A magnetic inspection crawler is pulled off the steel and carried by two grips, one on each side plate. This is the grip.

- Seat: the flat top of a 5 mm aluminium plate. Datum is the middle of the seat.
- The plate has two 4.5 mm holes, 31 mm either side of the datum along the crawler, open from beneath.
- Screw heads 5 mm high stand on the plate ahead and behind, leaving 77 mm free lengthwise. The plate's outer edge is 16 mm from the datum, and nothing may pass it.
- Load: peeling one edge off the steel takes about 470 N, straight up.
- Gloved fingers must get under it.
- Salt water, outdoor use, knocks.
- 300 a year.

The pull of 470 N decides the bar. Taken at the middle of a 62 mm span, it bends with 470 x 62/4 = 7,300 N·mm. A bar 12 wide and 7 high with square edges then sees 74 N/mm², far below what 6061-T6 stands.

The bar stands that pull, but the hand can't give it: 470 N is 48 kg, about twice what one person should lift with both hands. The crawler's designer is therefore asked for a lever that hooks under the bar. With its foot on the steel 60 mm outboard of the bar and the hand 240 mm beyond the foot, 470 x 60/240 = 118 N is enough. The lever is hinged to the top of its foot, 110 mm above flat steel like the bar's underside, so that the hook rises straight and doesn't slide off. The fingers only carry the crawler once it is off.

The grip is a plain bridge, 72 long and 37 high, milled from plate and anodised against salt. A bent rod would need feet welded on; here the posts are already the feet. They are 10 mm thick, and each takes an M4 thread 8.5 deep from below, so no screw head is left under the hand. The opening is 52 by 30 mm. A large finger in a work glove is about 25 mm thick, so an opening of 21 mm, in a grip 28 high, would be 4 mm too low. There is room for two gloved fingers, though not a whole hand. Square edges would bite into those fingers, so the bar's long edges have a 2 mm round, with which the bar sees 82 N/mm², still far below the limit. The round runs on down the posts to the seat. The opening's upper corners have a 4.5 mm radius, which suits a milling cutter and spares the corner where bar and post meet. The outer top corners are rounded by 3 mm.

The part in CadQuery (millimetres):

```python
"""Handle."""

import cadquery as cq

SIDES = (1, -1)  # the grip's two ends, along the crawler
PITCH = {2: 0.4, 2.5: 0.45, 3: 0.5, 4: 0.7, 5: 0.8, 6: 1, 8: 1.25, 10: 1.5}
HANDLE_W, HANDLE_H, HANDLE_BAR, HANDLE_POST = 12, 37, 7, 10  # leaves 30 under the bar for gloved fingers
HANDLE_L, HANDLE_ROUND = 72, 2
HANDLE_SCREWS = [(0, s * (HANDLE_L - HANDLE_POST) / 2) for s in SIDES]


def tapped(d, depth):
    """A blind thread going up from the origin, with the tap drill's hole and point beyond it."""
    pitch = PITCH[d]
    core, deep = d - pitch, depth + 2 * pitch
    return (
        cq.Workplane("XZ")
        .polyline([(0, 0), (d / 2, 0), (d / 2, depth), (core / 2, depth), (core / 2, deep), (0, deep + 0.3 * core)])
        .close()
        .revolve(360, (0, 0), (0, 1))
    )


opening = (
    cq.Workplane("XY", origin=(0, 0, -10))
    .box(HANDLE_W, HANDLE_L - 2 * HANDLE_POST, HANDLE_H - HANDLE_BAR + 10, centered=(True, True, False))
    .edges("|X")
    .fillet(4.5)
)

handle = (
    cq.Workplane("XY")
    .box(HANDLE_W, HANDLE_L, HANDLE_H, centered=(True, True, False))
    .edges("|X and >Z")
    .fillet(3)
    .cut(opening)
)
handle = handle.edges("|Y").edges("not <Z").fillet(HANDLE_ROUND)  # the bar's long edges; the round runs on down the posts

for x, y in HANDLE_SCREWS:
    handle = handle.cut(tapped(4, 8.5).translate((x, y, 0)))

result = handle
```
